This cover closes the back of an air actuator and carries its switch mounts. Heights run rearward from the housing's rear face, 50 mm in diameter.

From the housing stand a boss, 19.7 diameter and 4.5 high, and the shaft, whose magnet carrier sweeps a radius of 9.45 up to 13 high. Six notches, 9.6 wide and 5 deep, open outward on a 43 circle. Those at 30, 150 and 270 degrees have M3 threads in their floors for 12 mm screws; the others hold screw heads below the face.

The switch mounts run in a ring groove 3.6 wide, centred at 24.5, between this cover and an end cover. This side supplies the front lip: 24 outside, 10.2 inner radius, track floor at 20.5. The end cover needs a central post, 8 diameter, up to 26.9, for a 2.9 x 9.5 tapping screw.

Hands and tools will knock it. Indoors, up to 60 °C, 5,000 a year.

With only one lip of the groove on this piece, the track is an open cup and nothing is undercut. A two-plate mould is enough. ABS takes knocks and holds a tapping screw.

A flange 50 wide and 5.5 high matches the housing, with 2 mm walls. The neck is 24 outside and 20 inside, which clears the magnet carrier and centres on the boss with 0.3 play at the foot, which the draft narrows to 0.15. It closes at 18.5, well above the shaft, and the 2 mm floor over it carries the post. The post's hole is 2.4 for the 2.9 screw.

Three tabs, 8.6 wide, drop into the notches and stop the cover from turning. The M3 heads sit in pockets in the flange, 2 mm above the housing face, so 5 mm of each 12 mm screw is in metal. Ribs of 1.2 mm stiffen the flange between the pockets. Draft is 1 degree, except on the ribs and the groove's lip, which are straight and at most 2.5 mm high.

CAD program (build123d, mm):

```python
"""Main cover. z runs rearward, and the housing's rear face lies at z = 47.5."""

import math
from build123d import *

M3_CLEAR = 3.4
LEAD_IN = 0.3
DRAFT = 1
BODY_D, BODY_L = 50, 47.5
BOLT_CIRCLE = 43
SCREW_ANGLES = (90, 210, 330)
TAB_ANGLES = (30, 150, 270)
NOTCH_W, NOTCH_L = 9.6, 5
NOTCH_Z = BODY_L - NOTCH_L
WALL, RIB, RIB_H, BLEND, TRACK_BLEND = 2, 1.2, 2.5, 0.5, 0.25
FLANGE_END, COVER_SEAT = 53, 49.5
TAB_W = 8.6
NECK_D, NECK_BORE = 24, 20
TRACK_Z, TRACK_GAP, TRACK_L, TRACK_R = 72, 3.6, 8, 10.2  # the T-slot between the covers, inside
RIM_EDGE = 0.5
POST_D, POST_END, POST_HOLE_D = 8, 74.4, 2.4
UP = (Align.CENTER, Align.CENTER, Align.MIN)


def polar(r, angle):
    return r * math.cos(math.radians(angle)), r * math.sin(math.radians(angle))


def drafted(length, draft=DRAFT):
    return length * math.tan(math.radians(draft))


def half_section(points, rounds=()):
    """A section to revolve about z, from (r, z) corners; rounds are (r, z, radius)."""
    with BuildSketch(Plane.XZ) as section:
        with BuildLine():
            Polyline(*points, close=True)
        make_face()
        for r, z, radius in rounds:
            fillet(section.vertices().sort_by_distance((r, z, 0))[0], radius)
    return section.sketch


def cored(d, low, parting, high, draft=DRAFT):
    """The room of a hole along z that two core pins form; it has the diameter d where they meet."""
    with BuildPart() as room:
        revolve(half_section([(0, low), (d / 2 + drafted(parting - low, draft), low), (d / 2, parting), (d / 2 + drafted(high - parting, draft), high), (0, high)]), Axis.Z)
    return room.part


def notch_sketch(z, width, angles, reach=BODY_D):
    """Round-bottomed notches that open outward from the bolt circle."""
    with BuildSketch(Plane.XY.offset(z)) as notches:
        for angle in angles:
            with Locations(Rot(0, 0, angle) * Pos(BOLT_CIRCLE / 2 + reach / 4, 0)):
                SlotCenterToCenter(reach / 2, width)
    return notches.sketch


r, under = BODY_D / 2, FLANGE_END - WALL
lip, floor = TRACK_Z - TRACK_GAP / 2, TRACK_Z - TRACK_L / 2
root, top = NECK_D / 2 + drafted(floor - FLANGE_END), floor - WALL
section = [(r, BODY_L), (r - drafted(FLANGE_END - BODY_L), FLANGE_END), (root, FLANGE_END), (NECK_D / 2, floor), (NECK_D / 2, lip),
           (TRACK_R + LEAD_IN, lip), (TRACK_R, lip - LEAD_IN), (TRACK_R, floor),
           (POST_D / 2, floor), (POST_D / 2 - drafted(POST_END - floor), POST_END - LEAD_IN), (POST_D / 2 - LEAD_IN, POST_END),
           (POST_HOLE_D / 2 + LEAD_IN, POST_END), (POST_HOLE_D / 2, POST_END - LEAD_IN), (POST_HOLE_D / 2 - drafted(POST_END - top), top),
           (NECK_BORE / 2 - drafted(top - BODY_L), top), (NECK_BORE / 2, BODY_L + LEAD_IN), (NECK_BORE / 2 + LEAD_IN, BODY_L),
           (NECK_D / 2, BODY_L), (NECK_D / 2 + drafted(under - BODY_L), under), (r - WALL - drafted(under - BODY_L), under), (r - WALL, BODY_L)]
rounds = [(r, FLANGE_END, RIM_EDGE), (root, FLANGE_END, BLEND), (NECK_BORE / 2, top, BLEND), (NECK_D / 2, under, BLEND), (r - WALL, under, BLEND),
          (POST_D / 2, floor, BLEND), (TRACK_R, floor, TRACK_BLEND)]
screw_hole = cored(M3_CLEAR, NOTCH_Z, BODY_L, COVER_SEAT)
with BuildPart() as tabs:
    extrude(notch_sketch(BODY_L, TAB_W, TAB_ANGLES), amount=-NOTCH_L, taper=DRAFT)
    with Locations((0, 0, NOTCH_Z)):
        Cone(r - drafted(NOTCH_L), r, NOTCH_L, align=UP, mode=Mode.INTERSECT)
with BuildPart() as pockets:
    extrude(notch_sketch(BODY_L, NOTCH_W + 2 * RIB, TAB_ANGLES), amount=under - BODY_L, taper=-DRAFT)
    Cylinder(r - WALL / 2, under, align=UP, mode=Mode.INTERSECT)
with BuildPart() as cover:
    revolve(half_section(section, rounds), Axis.Z)
    add([pockets.part, tabs.part])
    with BuildSketch(Plane.XY.offset(under - RIB_H)):
        for angle in SCREW_ANGLES:
            with Locations(Rot(0, 0, angle) * Pos((r + NECK_BORE / 2) / 2, 0)):
                Rectangle(r - NECK_BORE / 2 - WALL, RIB)
    extrude(amount=RIB_H)
    extrude(notch_sketch(COVER_SEAT, NOTCH_W, TAB_ANGLES), amount=FLANGE_END - COVER_SEAT, taper=-DRAFT, mode=Mode.SUBTRACT)
    with Locations(*[polar(BOLT_CIRCLE / 2, a) for a in TAB_ANGLES]):
        add(screw_hole, mode=Mode.SUBTRACT)

result = cover.part
```
